On a router's moving carriage, a shelf carries a junction box and the ends of two cable chains. Two posts hold it up.

- Datum: the top of the foot plate under each post. The shelf's underside is 324 mm above it.
- The foot plate is 150 mm long across the machine and 56 mm wide. Its two M8 cap screws, with 13 mm heads, are 126 mm apart on its long centre line and must stay reachable from above.
- The posts' centres are 344 mm apart across the machine.
- Shelf and equipment weigh 20 kg. The carriage accelerates at up to 30 m/s² across the machine and 15 m/s² along it.
- 300 a year.

Acceleration loads these posts more than weight does. Across the machine, 20 kg x 30 m/s² is 600 N, or 300 N a post at about 350 mm: 105 N m. The long side of a rectangular tube should therefore lie that way.

I choose 50 x 100 x 5 tube in S235, with its 100 mm side across. The stress is about 3 MPa and the deflection near 0.01 mm. That is much more than strength asks, and a lighter tube would carry the load. The size comes from the foot: it fills the 56 mm width, with 3 mm a side for a weld, and still leaves 6.5 mm beside each screw head for a key.

Each post is sawn square to 324 mm, with no holes, then welded to foot and shelf and painted.

The model, in CadQuery:

```python
"""Stand post."""

import cadquery as cq

# w, h, wall
TABLE_TUBE = (50, 100, 5)
BEAM_TUBE = (250, 250, 8)
RACK_SEAT = 45
BEAM_Z = 1255
BEAM_TOP = BEAM_Z + BEAM_TUBE[1] / 2
X_SEAT = 12
SADDLE, SADDLE_Z = (520, 292, 25), BEAM_TOP + X_SEAT + RACK_SEAT
SADDLE_TOP = SADDLE_Z + SADDLE[2]
STAND_FOOT = (150, 56, 8)
SHELF, SHELF_AT = (680, 195, 6), (365, 3543, 1800)


def hollow(section, length):
    """A cold-formed hollow section, EN 10219."""
    w, h, wall = section
    outer = cq.Workplane("XY").rect(w, h).extrude(length).edges("|Z").fillet(2 * wall)
    inner = (
        cq.Workplane("XY")
        .rect(w - 2 * wall, h - 2 * wall)
        .extrude(length)
        .edges("|Z")
        .fillet(wall)
    )
    return outer.cut(inner)


result = hollow(TABLE_TUBE, SHELF_AT[2] - SHELF[2] - SADDLE_TOP - STAND_FOOT[2])
```
